Design the front member of the square top frame of a punch press stand, 400 mm long overall; 200 are needed a year, for dry, unheated workshops. Measured from the frame's front edge and from its middle, the member carries two lugs of the press on M12 screws, 26 mm back and 74 mm to each side, and rests on two 55 mm square leg caps with M12 screws, 41 mm back and 159 mm to each side; at both ends it meets at right angles a side rail of 63 x 63 x 6 mm angle, whose flanges lie on top and outside. A 700 N pull on the lever, 1,109 mm above the frame, acts on lugs that stand 337 mm apart from front to back and adds 2.3 kN to about 1.2 kN of the press's weight, so each front lug presses down with about 1.8 kN.

The rail has to carry two lugs between two legs and close the frame's corners. I saw it from 63 x 6 mm angle in S235, the section of the side rails, so that 45° mitres bring both flanges flush at each corner for welding.

One flange lies flat under the lugs and over the leg caps, and the other hangs down at the front as a beam. Each lug stands 85 mm inside its leg screw, so the bending moment is 1,800 N × 85 mm = 153 N m. The upright flange alone, at 6 × 63² / 6 = 3,970 mm³, would take that at 39 MPa, far below the steel's yield of 235 MPa.

All four holes are 13.5 mm, for M12. The two outer ones lie exactly on the mitres, half in each rail, so they are drilled after the corners are welded.

CAD program (build123d, mm):

```python
"""Front rail."""

from build123d import *

CLEAR = {6: 6.6, 8: 9, 10: 11, 12: 13.5, 16: 17.5}  # ISO 273 holes
STAND_W = 400
RAIL, RAIL_T = 63, 6
CORNER_SCREW = 159
LUGS = [(-174, 74), (163, 119)]
UP = (Align.CENTER, Align.CENTER, Align.MIN)
X, Y, Z = Vector(1, 0, 0), Vector(0, 1, 0), Vector(0, 0, 1)
SIDES = (-1, 1)


def boss(at, along, d, length, mode=Mode.ADD):
    with Locations(Plane(at, z_dir=along)):
        Cylinder(d / 2, length, align=UP, mode=mode)


def drill(at, along, d, depth):
    boss(at, along, d, depth, Mode.SUBTRACT)


def angle_section(leg, wall):  # square toes and root
    with BuildSketch(mode=Mode.PRIVATE) as section:
        Polygon((0, 0), (leg, 0), (leg, wall), (wall, wall), (wall, leg), (0, leg), align=None)
    return section.sketch


def make_side_rail():
    """Along Z, heel on the axis, both ends mitred; the flange along X is the stand's top."""
    with BuildPart() as rail:
        extrude(angle_section(RAIL, RAIL_T), amount=STAND_W / 2, both=True)
        for side in SIDES:
            split(bisect_by=Plane((0, 0, side * STAND_W / 2), z_dir=-X - Z * side))
            drill((STAND_W / 2 - CORNER_SCREW, 0, side * CORNER_SCREW), Y, CLEAR[12], RAIL_T)  # drilled through the welded corner
    return rail.part


def end_rail(x, y):
    with BuildPart() as rail:
        add(make_side_rail())
        for side in SIDES:
            drill((STAND_W / 2 - abs(x), 0, side * y), Y, CLEAR[12], RAIL_T)
    return rail.part


result = end_rail(*LUGS[0])
```
